The rear of a motor housing needs a lid that our workshop can take off and refit many times. Datum: the housing's flat rear face and the shaft's axis, with x toward the cable box.

The housing has M4 threads, 9 mm deep, at (-37, 0), (11, 36), (47, 18), (47, -18) and (-11, -36) mm. Inside the screws lies a rubber cord, 0.35 mm proud of the face. Its groove reaches 39.5 mm from the axis on the round part, and on the box to x = 69 and y = ±22 mm. The shaft turns in the middle, and its threaded M8 end is level with the face. M4 x 10 screws are in stock.

Coolant spray reaches the lid, and the joint has to be IP67. There are 28 mm of room behind the face. We build 5,000 motors a year, one lid each.

The lid has to press a cord evenly between screws up to 61 mm apart, so I want a stiff plate with a truly flat face. I die-cast it in A380, 3.5 mm thick, tumble it and mill only the sealing side. The groove is in the housing, so one flat cut finishes the face.

The outline is an 82 mm circle joined to the box's rectangle, which covers the groove's outer edge by 1.5 mm on the round part and 1 mm on the box. Three lugs of 10.4 mm give the screws on the round part full metal under their heads. The five holes are cast at 4.5 mm with a little draft and need no drilling. An M4 x 10 screw then has 6.5 mm in the thread.

A recess, about 19 mm across and 1 mm deep, keeps the lid off the turning shaft. The outer edges are rounded to 1.2 mm, which also helps the paint.

The part in FreeCAD (millimetres):

```python
"""Rear cover."""

import math

import FreeCAD as App
import Part
from FreeCAD import Vector

M4_CLEAR = 4.5
STOCK = 0.5
BODY = 84
EDGE_R = 1.2
BOX_REACH = 70
BOX_H = 46
BOX_CORNER = 3
COVER_D, COVER_T, COVER_LUG_D, COVER_DRAFT = 82, 3.5, 10.4, 3
COVER_RECESS_D, COVER_RECESS_DEEP = 20, 1  # over the shaft's end
COVER_SCREWS = [(-37, 0), (11, 36), (47, 18), (47, -18), (-11, -36)]
COVER_FILLET = 3


def polar(centre, radius, angle):
    return centre + Vector(radius * math.cos(angle), radius * math.sin(angle), 0)


def cover_outline(inset, z):
    """The cover's outline at height z, drawn in by inset all round."""
    origin = Vector(0, 0, z)
    disc_r = COVER_D / 2 - inset
    lug_r = COVER_LUG_D / 2 - inset
    fillet_r = COVER_FILLET + inset
    corner_r = BOX_CORNER - inset
    reach = COVER_D / 2 + COVER_FILLET  # from the axis to the fillets' centres
    lug_reach = COVER_LUG_D / 2 + COVER_FILLET

    corner_x, corner_y = BOX_REACH - BOX_CORNER, BOX_H / 2 - BOX_CORNER
    box_angle = math.asin((BOX_H / 2 + COVER_FILLET) / reach)

    # arcs as centre, radius, start angle, end angle, counterclockwise round the cover
    arcs = [
        (Vector(corner_x, corner_y, z), corner_r, 0, math.pi / 2),
        (polar(origin, reach, box_angle), fillet_r, -math.pi / 2, box_angle - math.pi),
    ]
    angle = box_angle
    lugs = [p for p in COVER_SCREWS if p[0] < BODY / 2]
    for x, y in sorted(lugs, key=lambda p: math.atan2(p[1], p[0]) % (2 * math.pi)):
        d = math.hypot(x, y)
        t = math.atan2(y, x) % (2 * math.pi)
        a = math.acos((reach**2 + d**2 - lug_reach**2) / (2 * reach * d))
        g = math.acos((reach**2 + lug_reach**2 - d**2) / (2 * reach * lug_reach))
        arcs += [
            (origin, disc_r, angle, t - a),
            (polar(origin, reach, t - a), fillet_r, t - a + math.pi, t - a - g + math.pi),
            (Vector(x, y, z), lug_r, t - a - g, t + a + g),
            (polar(origin, reach, t + a), fillet_r, t + a + g + math.pi, t + a + math.pi),
        ]
        angle = t + a
    arcs += [
        (origin, disc_r, angle, 2 * math.pi - box_angle),
        (polar(origin, reach, -box_angle), fillet_r, math.pi - box_angle, math.pi / 2),
        (Vector(corner_x, -corner_y, z), corner_r, -math.pi / 2, 0),
    ]

    edges = []
    c, r, _, a1 = arcs[-1]
    last = polar(c, r, a1)
    for c, r, a0, a1 in arcs:
        start, middle, end = [polar(c, r, a) for a in (a0, (a0 + a1) / 2, a1)]
        if last.distanceToPoint(start) > 1e-6:
            edges.append(Part.LineSegment(last, start).toShape())
        edges.append(Part.Arc(start, middle, end).toShape())
        last = end
    return Part.Wire(edges)


def cover_casting():
    """The cover as it leaves the die; z = 0 is the face that is milled flat and lies on the housing."""
    height = COVER_T + STOCK
    inset = height * math.tan(math.radians(COVER_DRAFT))
    casting = Part.makeLoft([cover_outline(0, -STOCK), cover_outline(inset, COVER_T)], True, True)
    top_edges = [e for e in casting.Edges if e.CenterOfMass.z > COVER_T - 0.01]
    casting = casting.makeFillet(EDGE_R, top_edges)

    deep = COVER_RECESS_DEEP + STOCK
    recess_r = COVER_RECESS_D / 2
    cuts = [Part.makeCone(recess_r, recess_r - deep * math.tan(math.radians(30)), deep, Vector(0, 0, -STOCK))]
    for x, y in COVER_SCREWS:
        cuts.append(Part.makeCone(M4_CLEAR / 2, M4_CLEAR / 2 + 0.15, height, Vector(x, y, -STOCK)))
    return casting.cut(cuts)


below = Part.makeBox(200, 200, 10, Vector(-100, -100, -10))
result = cover_casting().cut(below)
Part.show(result)
```
